Design the bar that pulls a robot's balancing springs together. Measure from the axis of the pin at its front end, backward along the bar.

- The eye on that pin has an M30 x 2 thread, open at 85 mm and 38 deep. A lock nut 30 high sits behind it, from 85 to 115.
- The spring piston has a web from 635 to 655 with a bore of 30.5. The springs push it backward. Behind the web, a recess 66 across has room for a nut like the first.
- Two greased bronze bushes of 38 bore and a rubber wiper guide the bar. Over the stroke of 244 mm they touch it anywhere between 127 and 551.

The pull swings between 13.6 and 28.6 kN with every move of the arm. Dust and oil mist reach the front end. 300 bars a year.

The bar is in tension that changes with every move, and it slides through a wiper that meets grit. I turn it from 42CrMo4, then grind and chrome it. It is 639 mm long.

The sliding part runs from 120 to 635 mm, more than the bushes ever cover, so no thread enters them. At 37.85 it has 0.15 of play in the bushes.

Both ends step down to 30 for M30 x 2. At the rear, the shoulder at 635 lets the nut clamp the piston's web, and the nut takes the springs' push. The rear thread is 38 long; ahead of it the bar stays plain inside most of the web. At the front, 35 mm of thread enters the eye.

The weakest section is the run-out groove of 27 at the front shoulder: 28,600 / 573 mm² = 50 MPa. That is low for this steel, which suits a load that repeats for years.

CAD program (CadQuery, mm):

```python
"""Drawbar. Z = 0 is the axis of the pin at its front end, and Z points forward: the brief's distances backward are negative here."""

import cadquery as cq

BAR_D = 38
BAR_THREAD = 30
EYE_SHANK = -85
PISTON_CROWN = -635
NUT_H = 30
BAR_SHOULDER = EYE_SHANK - NUT_H - 5  # behind the lock nut of the rod eye
GROOVE_W = 5
EDGE = 1.5

bar = (
    cq.Workplane("XY", origin=(0, 0, PISTON_CROWN))
    .circle((BAR_D - 0.15) / 2)
    .extrude(BAR_SHOULDER - PISTON_CROWN)
    .edges("%CIRCLE")
    .chamfer(EDGE)
)

# thread for the piston
bar = (
    bar.faces("<Z")
    .workplane()
    .circle(BAR_THREAD / 2)
    .extrude(54)
    .faces("<Z")
    .edges()
    .chamfer(EDGE)
)

# groove at the shoulder, then the thread for the rod eye
bar = (
    bar.faces(">Z")
    .workplane()
    .circle((BAR_THREAD - 3) / 2)
    .extrude(GROOVE_W)
    .faces(">Z")
    .workplane()
    .circle(BAR_THREAD / 2)
    .extrude(EYE_SHANK + 35 - BAR_SHOULDER - GROOVE_W)
    .faces(">Z")
    .edges()
    .chamfer(EDGE)
)

result = bar
```
